- Needed: 50,000 a year, from moulds without slides.
- Job: left half of a toy gearbox. It closes over motor and gears, is pushed on by a child, and then stays shut.
- Datum: front axle's axis at the seam; x back, y up, z left, in mm. Outer face at z 13.
- Axle 5.8 across at (0, 0), passing out to a wheel that pushes up 5 N; its gear hub ends at z 8.5.
- Crank gear at (11, 12.7): journal 6.0 across, z 8.5 to 11.1. Gear teeth load each shaft with 11 N at stall.
- Motor on the seam, axis y 26.7, x 22 to 47, 20.1 across, 15.1 over top and bottom flats. Bosses: front 6.1 across, 1.6 long; rear 10 across, 2.3 long. Terminals at z ±6.6 reach back to x 50, and their leads leave to the rear.
- Right half: sockets 2.25 at (−12, 28) and (18.2, −0.8). Bridges 2.2 wide start 4 past the seam over tunnels 7.9 wide that reach 1.6 out from the wall, at the top (x −2, y 40), front (x −18, y −0.4) and rear (x 24.4, y −0.4).
- Chassis hooks: inner faces x −19.7 and 26.1, barbs 0.8 deep, undersides y 3.55, z 3 to 9. They hold the gearbox down on the chassis floor, y −6.5, which is open over x ±13.3 for the belly round the axle gear.

The other half offers three bridges, so this half gets three straps that reach under them. Each ends in two prongs, 1.4 mm wide, with 0.55 mm barbs. To pass the 7.9 mm tunnel a prong bends 0.4 mm over about 6.4 mm. That strains it 1.5 × 1.4 × 0.4 / 6.35² = 2.1 %, which ABS takes once or twice.

The front and rear straps do a second job. Their upper edges are the ledges that the chassis hooks catch, so the gearbox needs no further lugs.

The shell is moulded ABS with 1.5 mm walls, parted at the seam. The axle runs through a 6.0 mm bore. The crank journal has a blind one of 6.2 mm, since nothing leaves the gearbox there. Bearing faces stand at z 8.7, which gives the gear hubs 0.2 mm of end play.

Two 2.1 mm pegs line up the halves. Mould steel reaches past the seam to form the backs of the barbs.

The model, in CadQuery:

```python
"""Left housing."""

from math import radians, sqrt, tan
import cadquery as cq

WHEEL_D = 50
AXLE_Z = WHEEL_D / 2
AXLE_D = 5.8
PLAY, END_PLAY = 0.2, 0.2  # on the diameter and at each thrust face of moulded bearings
WALL, RIB = 1.5, 1.2
CORNER, BLEND = 0.5, 0.7  # inside corners, and outside edges
LATCH_PLAY = 0.15  # behind each barb, so that it always springs home
DRAFT, BORE_DRAFT, SHUT_DRAFT = 1, 0.5, 3  # walls, bores and ribs, steel that shuts on steel
MODULE = 0.6
WORM_WHEEL_TEETH, PINION_TEETH, AXLE_GEAR_TEETH = 36, 16, 40
WORM_PITCH_D = 6.4
SPUR_CENTRES = MODULE * (PINION_TEETH + AXLE_GEAR_TEETH) / 2
CRANK_X = 11
CRANK_Y = sqrt(SPUR_CENTRES**2 - CRANK_X**2)
MOTOR_X, MOTOR_Y = 22, CRANK_Y + (MODULE * WORM_WHEEL_TEETH + WORM_PITCH_D) / 2
JOURNAL_D = 6
THRUST_LEFT = 8.5
GEAR_HUB_D = 9.4
MOTOR_D = 20.1
MOTOR_FLATS = 15.1
MOTOR_L = 25
MOTOR_BOSS_D = 6.1
REAR_BOSS_D, REAR_BOSS_H = 10, 2.3  # on the end cap of an FA-130
MOTOR_PLAY = 0.4
BOX_HALF, BOX_FRONT, BOX_REAR, BOX_TOP = 13, -18, 24.4, 40
BELLY_R = 14.6  # round the axle gear
POD_END, POD_R, POD_PLAY, LEAD_WINDOW = 52, 5.5, 0.25, (8.5, 4)
LEDGE_END, LEDGE_UP = 38, 3.5  # a step on each side of the pod; its top is measured from the motor's axis
POSTS, POST_D, PEG_D, PEG_L = [(-12, 28), (18.2, -0.8)], 4.6, 2.2, 2.8
STRAP_T, STRAP_W, TOP_STRAP_X, LOW_STRAP_Y = 1.5, 7.6, -2, -0.4
PRONG_W, PRONG_END, BRIDGE_AT, BRIDGE_W, BARB = 1.4, 9, 4, 2.2, 0.5
CARD = 0.5
FOAM = 1
BODY_Z = 15.5
PLATFORM_Z = BODY_Z + CARD + FOAM
SPINDLE_UP = AXLE_Z - PLATFORM_Z
BOX_BOTTOM = WALL - SPINDLE_UP


def block(x0, x1, y0, y1, z0, z1, draft=DRAFT):
    """A rib, pad or pocket with draft, true at z0 and narrowing on its way up or down to z1."""
    pad = (
        cq.Workplane("XY")
        .moveTo((x0 + x1) / 2, (y0 + y1) / 2)
        .rect(x1 - x0, y1 - y0)
        .extrude(abs(z1 - z0), taper=draft)
    )
    if z1 < z0:
        pad = pad.mirror("XY")
    return pad.translate((0, 0, z0))


def post(at, d, z0, z1, draft=BORE_DRAFT):
    """A boss, pin or bore, d across at z0, with draft toward z1."""
    return (
        cq.Workplane("XZ")
        .polyline([(0, z0), (d / 2, z0), (d / 2 - abs(z1 - z0) * tan(radians(draft)), z1), (0, z1)])
        .close()
        .revolve(360, (0, 0, 0), (0, 1, 0))
        .translate((*at, 0))
    )


def gearbox_body(wall):
    """Half of the gearbox from the seam to +z: its outside, or with a wall the room in it."""
    body = block(BOX_FRONT + wall, BOX_REAR - wall, BOX_BOTTOM + wall, BOX_TOP - wall, 0, BOX_HALF - wall)
    if not wall:
        body = body.edges("not <Z").fillet(BLEND)
    body = body.union(post((0, 0), 2 * (BELLY_R - wall), 0, BOX_HALF - wall, DRAFT))
    if wall:
        body = body.faces(">Z").edges().fillet(CORNER)
    high, deep = MOTOR_FLATS / 2 + POD_PLAY + WALL - wall, MOTOR_D / 2 + POD_PLAY + WALL - wall
    pod = (
        block(MOTOR_X - 1, POD_END - wall, MOTOR_Y - high, MOTOR_Y + high, 0, deep)
        .faces(">Z")
        .edges("|X")
        .fillet(POD_R - wall)
    )
    ledge = block(MOTOR_X - 1, LEDGE_END - wall, MOTOR_Y - high, MOTOR_Y + LEDGE_UP - wall, 0, BOX_HALF - wall)
    return body.union(pod).union(ledge)


def lead_window():
    return block(POD_END - WALL - 1, POD_END + 1, MOTOR_Y - LEAD_WINDOW[1] / 2, MOTOR_Y + LEAD_WINDOW[1] / 2, 0, LEAD_WINDOW[0], SHUT_DRAFT)


def gearbox_half():
    """What both halves share: shell and motor cradle."""
    high, deep, boss = MOTOR_FLATS / 2 + POD_PLAY + 0.5, MOTOR_D / 2 + POD_PLAY + 0.5, MOTOR_BOSS_D + PLAY
    half = gearbox_body(0).cut(gearbox_body(WALL))
    half = half.union(block(MOTOR_X - WALL - 0.15, MOTOR_X, MOTOR_Y - 6, BOX_TOP - 1, BOX_HALF - WALL, 0, BORE_DRAFT))  # bulkhead
    # behind the end cap: it seats the rear boss and clears the terminals
    rear_boss = (
        cq.Workplane("YZ", origin=(MOTOR_X + MOTOR_L, MOTOR_Y, 0))
        .circle((REAR_BOSS_D + PLAY) / 2)
        .extrude(REAR_BOSS_H, both=True)
    )
    stop = (
        block(MOTOR_X + MOTOR_L + MOTOR_PLAY, MOTOR_X + MOTOR_L + MOTOR_PLAY + RIB + 0.1, MOTOR_Y - high, MOTOR_Y + high, deep, 0, BORE_DRAFT)
        .intersect(gearbox_body(WALL / 2))
        .cut(block(MOTOR_X + MOTOR_L - 1, POD_END, MOTOR_Y - LEAD_WINDOW[1] / 2, MOTOR_Y + LEAD_WINDOW[1] / 2, 0, LEAD_WINDOW[0]))
        .cut(rear_boss)
    )
    front_boss = cq.Workplane("YZ", origin=(MOTOR_X, MOTOR_Y, 0)).circle(boss / 2).extrude(2, both=True)
    return half.union(stop).cut(front_boss).cut(lead_window())


LATCHES = [((TOP_STRAP_X, BOX_TOP, 0), 0), ((BOX_FRONT, LOW_STRAP_Y, 0), 90), ((BOX_REAR, LOW_STRAP_Y, 0), -90)]
CATCH = BRIDGE_AT + BRIDGE_W + LATCH_PLAY


def strap():
    """Lies on the left half and reaches over the seam with two barbed prongs."""
    half = STRAP_W / 2
    prong = [(half - PRONG_W, -0.2), (half - PRONG_W + 0.1, -PRONG_END), (half - 0.7, -PRONG_END), (half + BARB, -CATCH - 0.5), (half + BARB + 0.05, -CATCH), (half + 0.07, -CATCH), (half, 0)]
    side = (
        cq.Workplane("YZ")
        .polyline([(0, 0), (PRONG_END * tan(radians(SHUT_DRAFT)), -PRONG_END), (STRAP_T - 0.1, -PRONG_END), (STRAP_T, 0)])
        .close()
        .extrude(STRAP_W, both=True)
    )
    fork = (
        cq.Workplane("XZ")
        .polyline([*prong, *[(-x, z) for x, z in prong[::-1]]])
        .close()
        .extrude(-STRAP_T)
        .intersect(side)
    )
    return block(-half, half, -WALL / 2, STRAP_T, 0, BOX_HALF - 0.2).union(fork)


floor = BOX_HALF - WALL
housing = gearbox_half()
for at, angle in LATCHES:
    housing = housing.union(strap().rotate((0, 0, 0), (0, 0, 1), angle).translate(at))
for at in (0, 0), (CRANK_X, CRANK_Y):  # bearings
    housing = housing.union(post(at, GEAR_HUB_D - 0.4, floor, THRUST_LEFT + END_PLAY))
housing = housing.cut(post((0, 0), AXLE_D + PLAY + 0.08, THRUST_LEFT, BOX_HALF))
housing = housing.cut(post((CRANK_X, CRANK_Y), JOURNAL_D + PLAY, THRUST_LEFT, floor))
for at in POSTS:
    peg = post(at, PEG_D - 0.1, 0, -PEG_L, 0).faces("<Z").edges().chamfer(0.3)
    housing = housing.union(post(at, POST_D - 1, floor, 0)).union(peg)

result = housing
```
